Behind a servo motor's stator, one part must close the housing, support the rear of the shaft, and carry the position encoder. 5,000 a year. Datum: its joint with the housing; y is up.

- Housing: 55 square, spigot 52.4 × 3, swollen to 52.46 by the stator, with a 50 × 1 O-ring at its end; M3 screws from the front on a 46 square, reaching 6 in; 3 mm dowel at (24, −18), 3.5 out.
- Stator's iron: 50 diameter, reaching 8.5.
- Potted coil ends: 49.9 diameter, reaching 19.9.
- Two connectors rise through to 32, centred at radius 17.6, at 45° and 135°; the larger is 4.4 × 10.
- Bearing 10 × 26 × 8, front at 21.5. It must slide, with a spring 2 mm high behind it giving 100 N; radial load 48 N.
- Encoder: seat at 33.5, two M3 screws on a 38 circle, left and right.
- Encoder housing: joint at 24.5, bore 46; M3 screws on 47 × 29, reaching 5.2 in.
- One M3 earth point, bare metal.

The brief stacks a bearing, an encoder seat, an earth point and two openings behind one wall. Die-cast A380 gives the hub, its ribs and the corner pockets in one shot; turning then makes the registers true to each other.

The front room is 50.3 across and 21.5 deep, which clears the stator's iron by 0.15 all round, and the potted coils by 0.2 all round and 1.6 at the end. Beyond it the bearing seat is 26.02, loose enough to slide, and 10 deep for the 8 mm bearing and the 2 mm spring.

Two ribs carry the encoder screws out to the 38 circle. A third, lower one has a spot-faced earth point at 30.5. Windows of 5.4 × 12.4 pass the connectors and still leave about 1.9 of hub wall beside the bearing. Cored pockets, 17.5 deep with 2.3° of draft, take the lumps out of the corners. A 5 mm spigot with an O-ring groove centres the encoder housing.

The model, in build123d:

```python
"""Rear shield."""

from math import hypot, radians, tan
from build123d import *

FRAME = 55
CORNER_R = 4.5
SHIELD_AT = 93
CASE_AT = 117.5
SHIELD_L = CASE_AT - SHIELD_AT
LEAD_IN, BREAK, CAST_R = 0.5, 0.3, 0.6
SPIGOT_L = 5
SPIGOT_PLAY = 0.04
SEAL_DEPTH = 1.2
SEAL_WIDTH = 2
SEAL_LAND = 1.5
M3 = 3
M3_DRILL = 2.5
SHIELD_HOLE = (8.5, 10)
SHORT_HOLE = (6, 7)
CORE_DRAFT = 3.5
SEAT_PLAY = 0.02
TIE_SQUARE = 46
LIP_D = 52.5
LIP_L = 3
DOWEL = (3, 8)
DOWEL_AT = (24, -18)
DOWEL_PLAY = 0.1
DOWEL_ROOM = 4.2
LEAD_R = 17.6
PHASE_HEADER, SWITCH_HEADER = (3, 45), (2, 135)  # ways, angle
SHIELD_DRAFT, ROOM_D, ROOM_L, FACE_SEAL_DEPTH = 1, 50.3, 21.5, 0.8
REAR_BEARING = (10, 26, 8)
SPRING_ROOM = 2
REAR_HUB_D = 30.6
REAR_HUB_BORE = 19
REAR_HUB_END = 33.5
BOSS_D, ENCODER_CIRCLE, EARTH_R, EARTH_H, EARTH_FACE, EARTH_CAST = 6, 38, 19.5, 30.5, 7, 31
BOSSES = [(ENCODER_CIRCLE / 2, 0), (-ENCODER_CIRCLE / 2, 0)]
WINDOW_W, WINDOW_L, WINDOW_CORNER = 5.4, 12.4, 2
SHIELD_POCKET, POCKET_WALL = (27, (15, 17.5), 17.5, 2.3), 2.1  # cored corners: inner radius, where they begin, depth, draft
CASE_BORE = 46
SPIGOT_BORE = 41
CASE_SCREWS = (47, 29)


def lean(depth, draft):
    return depth * tan(radians(draft))


def half_section(*points):
    """A turned outline as (radius, z), to be revolved about z."""
    with BuildSketch(Plane.XZ) as outline:
        Polygon(*points, align=None)
    return outline.sketch


def square(z, radius=CORNER_R):
    """The body's section at z."""
    with BuildSketch(Plane.XY.offset(z)) as outline:
        RectangleRounded(FRAME, FRAME, radius)
    return outline.sketch


def spigot(d, root, way):
    """A spigot's outside from its root to its tip, with O-ring groove and lead-in."""
    r, floor = (d - SPIGOT_PLAY) / 2, d / 2 - SEAL_DEPTH
    steps = [(r, 0), (r, SEAL_LAND), (floor, SEAL_LAND), (floor, SEAL_LAND + SEAL_WIDTH), (r, SEAL_LAND + SEAL_WIDTH), (r, SPIGOT_L - LEAD_IN), (r - BREAK, SPIGOT_L)]
    return [(radius, root + way * z) for radius, z in steps]


def blind_hole(d, drill, tapped, drilled):
    """A tapped or reamed hole with its drill's point, from z = 0 down."""
    with BuildPart() as hole:
        revolve(half_section((0, 0), (d / 2, 0), (d / 2, -tapped), (drill / 2, -tapped), (drill / 2, -drilled), (0, -drilled - 0.3 * drill)), Axis.Z)
    return hole.part


def pocket_outline(z, inner, start, inset):
    from_x, from_y = start
    with BuildSketch(Plane.XY.offset(z)) as outline:
        with Locations((from_x + inset, from_y + inset)):
            Rectangle(FRAME / 2 - POCKET_WALL - from_x - 2 * inset, FRAME / 2 - POCKET_WALL - from_y - 2 * inset, align=(Align.MIN, Align.MIN))
        Circle(inner + inset, mode=Mode.SUBTRACT)
        fillet(outline.vertices(), 1.3 - 0.7 * inset)
    return outline.sketch


def corner_cores(over=0):
    """Four drafted pockets that take the lumps out of the rear shield's corners; they pass beside the encoder housing's screws."""
    inner, start, depth, draft = SHIELD_POCKET
    with BuildPart() as cores:
        loft([pocket_outline(SHIELD_L - d, inner, start, lean(d, draft)) for d in (-over, depth)], ruled=True)
        fillet(cores.faces().sort_by(Axis.Z)[0].edges(), CAST_R)
        mirror(about=Plane.YZ)
        mirror(about=Plane.XZ)
    return cores.part


def rear_hub(top):
    """The bearing hub, with two ribs for the encoder's coupling screws and a lower one for the earth screw."""
    grown = lambda height: lean(height - SHIELD_L, CORE_DRAFT)
    with BuildPart() as hub:
        with BuildSketch(Plane.XY.offset(SHIELD_L)):
            Circle(REAR_HUB_D / 2 + grown(REAR_HUB_END))
        extrude(amount=top - SHIELD_L, taper=CORE_DRAFT)
        with BuildSketch(Plane.XY.offset(SHIELD_L)):
            for boss in BOSSES:
                SlotCenterPoint(Vector(boss) * 0.75, boss, BOSS_D + 2 * grown(REAR_HUB_END))
        extrude(amount=top - SHIELD_L, taper=CORE_DRAFT)
        with BuildSketch(Plane.XY.offset(SHIELD_L)):
            SlotCenterPoint((0, 0.75 * ENCODER_CIRCLE / 2), (0, ENCODER_CIRCLE / 2), BOSS_D + 2 * grown(REAR_HUB_END))
        extrude(amount=EARTH_CAST - SHIELD_L, taper=CORE_DRAFT)
    return hub.part


def cast_corners(edges):
    """The rear shield's inside corners that stay as cast: the foot of hub, ribs and spigot."""
    return [edge for edge in edges.filter_by_position(Axis.Z, SHIELD_L - 0.01, SHIELD_L + 0.01) if hypot((edge @ 0.5).X, (edge @ 0.5).Y) < SPIGOT_BORE / 2]


_, seat_d, seat_w = REAR_BEARING
seat, floor, register, room, step = (seat_d + SEAT_PLAY) / 2, ROOM_L + seat_w + SPRING_ROOM, LIP_D / 2, ROOM_D / 2, LIP_L + FACE_SEAL_DEPTH
tapped, short, groove = blind_hole(M3, M3_DRILL, *SHIELD_HOLE), blind_hole(M3, M3_DRILL, *SHORT_HOLE), spigot(CASE_BORE, SHIELD_L, 1)[2:4]
slip = blind_hole(DOWEL[0] + DOWEL_PLAY, DOWEL[0] + DOWEL_PLAY, DOWEL_ROOM / 2, DOWEL_ROOM)
with BuildPart() as shield:
    extrude(square(0), SHIELD_L, taper=SHIELD_DRAFT)
    # Spigot for the encoder housing, bearing hub and bosses
    revolve(half_section(*spigot(CASE_BORE, SHIELD_L, 1), (SPIGOT_BORE / 2, SHIELD_L + SPIGOT_L), (SPIGOT_BORE / 2 - lean(SPIGOT_L, CORE_DRAFT), SHIELD_L)), Axis.Z)
    add(rear_hub(REAR_HUB_END))
    revolve(half_section(*groove, (FRAME / 2, groove[1][1]), (FRAME / 2, groove[0][1])), Axis.Z, mode=Mode.SUBTRACT)
    # Register on the housing's spigot with the O-ring at its end, room that clears the stator, sliding bearing seat
    revolve(half_section((0, 0), (register + BREAK, 0), (register, LEAD_IN), (register, step), (room, step), (room, ROOM_L), (seat + BREAK, ROOM_L), (seat, ROOM_L + BREAK),
                         (seat, floor), (REAR_HUB_BORE / 2, floor), (REAR_HUB_BORE / 2, REAR_HUB_END), (0, REAR_HUB_END)), Axis.Z, mode=Mode.SUBTRACT)
    fillet(cast_corners(shield.edges()), CAST_R)
    # Windows for the stator's two headers
    with BuildSketch(Plane.XY.offset(ROOM_L)):
        with Locations(*[Rot(0, 0, angle) * Pos(LEAD_R, 0) for _, angle in (PHASE_HEADER, SWITCH_HEADER)]):
            RectangleRounded(WINDOW_W, WINDOW_L, WINDOW_CORNER)
    extrude(amount=REAR_HUB_END - ROOM_L, mode=Mode.SUBTRACT)
    add(corner_cores(), mode=Mode.SUBTRACT)
    with Locations(Rot(180, 0, 0)):
        with GridLocations(TIE_SQUARE, TIE_SQUARE, 2, 2):
            add(tapped, mode=Mode.SUBTRACT)
    with Locations(Pos(*DOWEL_AT) * Rot(180, 0, 0)):
        add(slip, mode=Mode.SUBTRACT)
    with Locations((0, 0, SHIELD_L)):
        with GridLocations(*CASE_SCREWS, 2, 2):
            add(tapped, mode=Mode.SUBTRACT)
    with Locations(*[(x, y, REAR_HUB_END) for x, y in BOSSES]):
        add(tapped, mode=Mode.SUBTRACT)
    # Earth point, spot-faced and left bare
    with Locations((0, EARTH_R, EARTH_H)):
        Cylinder(EARTH_FACE / 2, 1, align=(Align.CENTER, Align.CENTER, Align.MIN), mode=Mode.SUBTRACT)
        add(short, mode=Mode.SUBTRACT)

result = shield.part
```
